Between a robot arm's elbow and its first wrist, one link joins two facing sockets and lets a loose bundle of wires through. The sockets' lips end 126.35 mm apart; each is bored 57 mm, 6.7 mm deep, and is 62 mm across outside, stepped down from a 64 mm body. In each, 3.4 mm in from the lip's end, sit six countersunk M3 screws, evenly spaced from 30°, whose tips reach in to a radius of 22.85 mm. At the same depth a fixed 3 mm dowel reaches in to a radius of 25.9 mm, at 10° in the elbow's socket and at 170° in the wrist's, seen in one frame. A 57 x 1.3 mm O-ring has to seal each seam. A flat rubber ring, 7.7 mm wide, is stretched round each lip and covers the screws and the seam. The link bears up to 36 Nm, bending or twisting, in splashes and dust, and must come off with a screwdriver. We need 2,500 a year.

A round link with a spigot at each end can be turned whole, here from 6061, and anodised. The collars' faces are 124.35 mm apart, so each stands 1 mm off its lip and leaves room for the O-ring. Spigots of 56.96 mm slide into the 57 mm sockets.

The screws set the bore. Their tips end at a radius of 22.85 mm, so a 45 mm bore keeps them 0.35 mm short of the wires. It also leaves 6 mm of spigot wall for the threads.

Between the collars the tube narrows to 54 mm, a wall of 4.5 mm. At 36 Nm it sees 36,000 / 8,000 mm³ = 4.5 MPa, so strength is no concern. Flares with 5 mm radii lead out to the 64 mm collars.

A 3.2 mm slot, open at each spigot's end, slides over the dowel. The link therefore fits at one angle only, and pulls free once the screws are out.

CAD program (build123d, mm):

```python
"""Forearm tube. z = 0 is the collar's face at the elbow's end, 1 mm off that lip's end; z runs toward the wrist."""

import math
from functools import cache
from build123d import *

FOREARM = 213.2
ELBOW_STEP = 93
WRIST_2_STEP = 85.35
PILOT_PLAY = 0.04  # comes off a spigot, or a seat that is glued
LEAD_IN = 0.4
GAP = 1  # between a lip's end and the collar or housing that it faces
LINK_RECESS = {3: 5.6, 4: 8.5}  # the round recess above each countersink
LINK_LAND = 0.6
LINK_DOWEL, LINK_DOWEL_AT = {3: 5, 4: 6}, 10  # ISO 2338: length by diameter; one clocks each connection
DOWEL_SLOT_PLAY, DOWEL_SLOT_END = 0.2, 0.5  # beside and beyond the dowel
SEAL_WIDTH = 3
RACE_RELIEF = 1
SHIELD = 4
SHIELD_LIP = 1.4
CLUTCH_ROOM, LINING = 1.4, 0.5  # working height of the brake's wave spring; a friction washer
HUB_LIFT = 0.5
HUB_FLANGE = 1.2
STAR = 1.52
CLUTCH = STAR + 2 * LINING + CLUTCH_ROOM
READER = 0.9
AIR_GAP = 0.5
ENCODER_HUB = 5.4
ENCODER_POLES, TRACK_SPACING = 64, 3.6  # the master track, and the nonius track inside it, as the iC-MU readers ask
GUIDE_WALL = 1
STANDOFF = 10
BOARD = 1.6
BRIDGE = 0.91
BRIDGE_STANDOFF = 9
BRIDGE_RIM = 1.9
GROMMET_D = 7.6
RIM_RISE = 3  # the rim's highest point above the port
BAND_SEAT = 1


class ShaftSize:
    """A motor shaft with the bearings, brake and encoders that ride on it"""

    def __init__(self, name, **sizes):
        self.name = name
        vars(self).update(sizes)
        self.race_r = (self.journal_d + self.bearing_d) / 4
        self.ball_r = (self.bearing_d - self.journal_d) / 7
        self.neck_d = self.inner_ring_d + 0.5
        self.ring_seat_d = self.nose_d + 3
        self.pin_r = self.star_r + 2.5
        self.guide_d = self.tube_d + 2 * GUIDE_WALL
        self.reader_r = ENCODER_POLES * self.pole / math.tau - TRACK_SPACING / 2


class JointSize:
    """One size of joint. Heights run from the housing's output end toward the cap; angles start at the side port."""

    def __init__(self, name, **sizes):
        self.name = name
        vars(self).update(sizes)
        self.r = self.d / 2
        self.seat_r = self.r - BAND_SEAT
        self.spigot_r = (self.socket_d - PILOT_PLAY) / 2
        self.flange = GAP + self.lip
        self.link_screw_z = -GAP - LINK_LAND - LINK_RECESS[self.link_m] / 2
        self.rim_z = self.port_z + self.r + RIM_RISE
        self.top_z = self.port_z + self.crown
        self.outer_ring_z = self.spline + 1
        self.race_z = self.outer_ring_z + (RACE_RELIEF + self.ring) / 2
        self.web_z = self.outer_ring_z + self.ring + self.brim
        self.front_bearing_z = self.web_z + SEAL_WIDTH + 0.5
        self.shield_z = self.deck_z + SHIELD
        self.preload_z = self.shield_z - SHIELD_LIP - self.shaft.preload_room
        self.rear_bearing_z = self.preload_z - self.shaft.bearing_width
        self.bearing_hub_z = self.front_bearing_z + self.shaft.bearing_width - 0.5
        self.clutch_z = self.shield_z + HUB_LIFT + HUB_FLANGE
        self.star_z = self.clutch_z + LINING
        self.motor_ring_z = self.clutch_z + CLUTCH + HUB_FLANGE
        self.board_z = self.shield_z + STANDOFF
        self.output_ring_z = self.board_z + BOARD + READER + AIR_GAP
        self.tube_z = self.output_ring_z + ENCODER_HUB
        self.bridge_z = self.board_z + BOARD + BRIDGE_STANDOFF
        self.post_z = self.bridge_z + BRIDGE + self.post
        self.board_r = self.r - self.wall - 1.5
        self.post_r = self.board_r - 3.7
        self.sleeve_r = self.stator_d / 2 + self.wall
        self.grommet_r = self.board_r - GROMMET_D / 2 - BRIDGE_RIM
        self.clamp_at = (self.plugs["J1"] + self.plugs["J3"]) / 2
        self.dowel_floor_r = self.seat_r - 0.1 - LINK_DOWEL[self.link_m]
        self.dowel_slot = self.flange + self.link_screw_z + self.link_m / 2 + DOWEL_SLOT_END


LIGHT = ShaftSize(
    "Light", bearing="6802", journal_d=15, inner_ring_d=17.9, bearing_d=24, bearing_width=5,
    nose_d=13, rotor_seat_d=17, bore_d=10.5, tube_d=9.525, tube_seat_d=9, tube_bore_d=7, star_r=19,
    encoder_d=30, reader="iC-MU", pole=1.28, reader_piece="Light encoder reader", preload_room=1.6, preload=(0.3, 3.6, 33))
ELBOW = JointSize(
    "Elbow", d=75, port_z=46.5, crown=49, flank=20, rim_slant=23, cap_edge=11, posts=(54, 180, 306),
    wall=2.5, web=5.5, socket_d=68, lip=6.7, link_m=3, screws=8, web_bolts=(8, 0), flange_bolts=(8, 0),
    gear=17, gear_d=70, gear_pcd=63.5, gear_m=3, gear_screw=20, flex_d=43, spline_d=56, spline_pcd=50, flange_screw=8,
    spline=7, ring=12, race_d=52, roller=1.8, brim=2.5, shaft=LIGHT, stator_d=50, rotor_d=31, slots=18,
    stack_z=33.5, stack=14, winding=4, deck_z=54.5, post=8, pin_at=115, leads_at=248, set_screw_at=233, clutch=(0.3, 3, 33),
    plug_r=27, plugs=dict(J1=152, J2=29, J3=82, J4=-29, J5=212))
WRIST = JointSize(
    "Wrist", d=64, port_z=43, crown=47, flank=18, rim_slant=11, cap_edge=9, posts=(56, 180, 304),
    wall=2.5, web=5, socket_d=57, lip=6.7, link_m=3, screws=6, web_bolts=(6, 0), flange_bolts=(6, 0),
    gear=14, gear_d=60, gear_pcd=54, gear_m=2.5, gear_screw=16, flex_d=36, spline_d=47, spline_pcd=42, flange_screw=8,
    spline=6, ring=9, race_d=44, roller=1.5, brim=2, shaft=LIGHT, stator_d=38, rotor_d=24, slots=12,
    stack_z=30, stack=12, winding=3, deck_z=50, post=8, pin_at=115, leads_at=248, set_screw_at=233, clutch=(0.22, 3.1, 13),
    plug_r=22.5, plugs=dict(J1=152, J2=31, J3=83, J4=-31, J5=211))
WRIST_PORT = WRIST_2_STEP - WRIST.port_z - GAP
BEND_LEG = ELBOW_STEP - ELBOW.port_z - GAP
FORE_TUBE_D, FORE_TUBE_TURN = 54, 180
FORE_TUBE = FOREARM - BEND_LEG - WRIST_PORT - 2 * GAP
FORE_TUBE_BORE = 45
TUBE_COLLAR, TUBE_FLARE = 2.5, 5
DOWN = (Align.CENTER, Align.CENTER, Align.MAX)


def polar(r, angle, z=0):
    return Vector(r * math.cos(math.radians(angle)), r * math.sin(math.radians(angle)), z)


def spaced(count, offset=0):
    """Angles of an even pattern, begun offset pitches from x."""
    return [(k + offset) * 360 / count for k in range(count)]


def radial(r, angle, z):
    """A place on a cylinder, with z pointing outward."""
    return Plane(polar(r, angle, z), x_dir=(0, 0, 1), z_dir=polar(1, angle)).location


def half_section(*corners):
    """A sketch to revolve, through corners (r, z). A third number chamfers that corner, or rounds it if negative."""
    with BuildSketch(Plane.XZ) as section:
        Polygon(*[corner[:2] for corner in corners], align=None)
        for r, z, size in (corner for corner in corners if len(corner) == 3):
            vertex = section.vertices().sort_by_distance((r, z, 0))[0]
            if size > 0:
                chamfer(vertex, size)
            else:
                fillet(vertex, -size)
    return section.sketch


def link_angles(j):
    return spaced(j.screws, 0.5)


@cache
def dowel_slot(j):
    """Open at the spigot's end, for the dowel that is pressed into the lip. A connection so fits one way only, and parts once its screws are out"""
    with BuildPart() as slot:
        with BuildSketch(Plane.XY.offset(-j.flange)), Locations(polar((j.dowel_floor_r + j.r) / 2, LINK_DOWEL_AT)):
            SlotCenterToCenter(j.r - j.dowel_floor_r, j.link_m + DOWEL_SLOT_PLAY, rotation=LINK_DOWEL_AT)
        extrude(amount=j.dowel_slot)
    return slot.part


def far_socket(length, turn):
    return Pos(0, 0, length) * Rot(180, 0, 0) * Rot(0, 0, turn)


first = WRIST
second = WRIST
length = FORE_TUBE
d = FORE_TUBE_D
bore = FORE_TUBE_BORE
cone = TUBE_FLARE
turn = FORE_TUBE_TURN

def end(j, flare):
    return [(bore / 2, -j.flange, LEAD_IN), (j.spigot_r, -j.flange, LEAD_IN), (j.spigot_r, 0), (j.r, 0, LEAD_IN),
            (j.r, TUBE_COLLAR, -1.5), (d / 2, TUBE_COLLAR + flare, -5)]

far = [(r, length - z, *edge) for r, z, *edge in end(second, TUBE_FLARE)]
with BuildPart() as part:
    revolve(half_section(*end(first, cone), *reversed(far)))
    for j, z in ((first, first.link_screw_z), (second, length - second.link_screw_z)):
        with Locations(*[radial(j.r, angle, z) for angle in link_angles(j)]):
            Cylinder(j.link_m / 2, j.r - bore / 2 + 1, align=DOWN, mode=Mode.SUBTRACT)
    add(dowel_slot(first), mode=Mode.SUBTRACT)
    with Locations(far_socket(length, turn)):
        add(dowel_slot(second), mode=Mode.SUBTRACT)

result = part.part
```
